A 19 kg battery, 184 mm wide, slides into a mobile robot from behind on two rails, and something must keep it from sliding out again. Taking the rails' rear ends as datum, the battery's rear face is flush with them. Each rail is 12.7 mm high and ends in an M5 thread at mid-height, 82 mm either side of the middle; the battery stands on top of the rails. A door closes 17 mm behind the datum. An emergency stop in reverse, at about 3 m/s², throws the battery back with about 58 N. Technicians remove the part by hand whenever they change the battery. 600 a year.

58 N is little, so a flat plate across both rail ends is enough, and it needs no fold. It is 190 x 46 mm, laser-cut from 3 mm aluminium 5052-H32.

Two 5.5 mm holes, 164 mm apart, match the rail threads. They sit low in the plate, so that it reaches 27 mm up the battery's rear face across its whole width. With button heads the assembly stands about 6 mm behind the rails, well clear of the door.

Hands pass this edge at every battery change. The corners therefore have a 5 mm radius, and the plate is tumbled before powder coating. The holes are plain clearance holes, so the coat can cover the whole part without masking.

CAD program (CadQuery, mm):

```python
"""Battery retainer, drawn where it sits in the robot: y forward, z up from the ground. The rails' rear ends lie at y = -312, their undersides at z = 46.08."""

import cadquery as cq

SHEET = 3.04
RIVET_EDGE = 17
FLOOR_Z = 40
FLOOR_REAR = -312
TUNNEL_X = 96
FLOOR_TOP = FLOOR_Z + SHEET
RAIL_H = 12.7
RAIL_X, RAIL_Z = TUNNEL_X + SHEET - RIVET_EDGE, FLOOR_TOP + SHEET
RETAINER_W = 190
RETAINER_H = 46
CLEAR = {3: 3.4, 4: 4.5, 5: 5.5, 6: 6.6, 8: 9}
SIDES = (1, -1)

RETAINER_SCREWS = [(s * RAIL_X, RAIL_Z + RAIL_H / 2) for s in SIDES]

retainer = (
    cq.Workplane("XZ", origin=(0, FLOOR_REAR, FLOOR_Z + RETAINER_H / 2))
    .rect(RETAINER_W, RETAINER_H)
    .extrude(SHEET)
    .edges("|Y")
    .fillet(5)
    .faces("<Y")
    .workplane(origin=(0, 0, 0))
    .pushPoints(RETAINER_SCREWS)
    .hole(CLEAR[5])
)

result = retainer
```
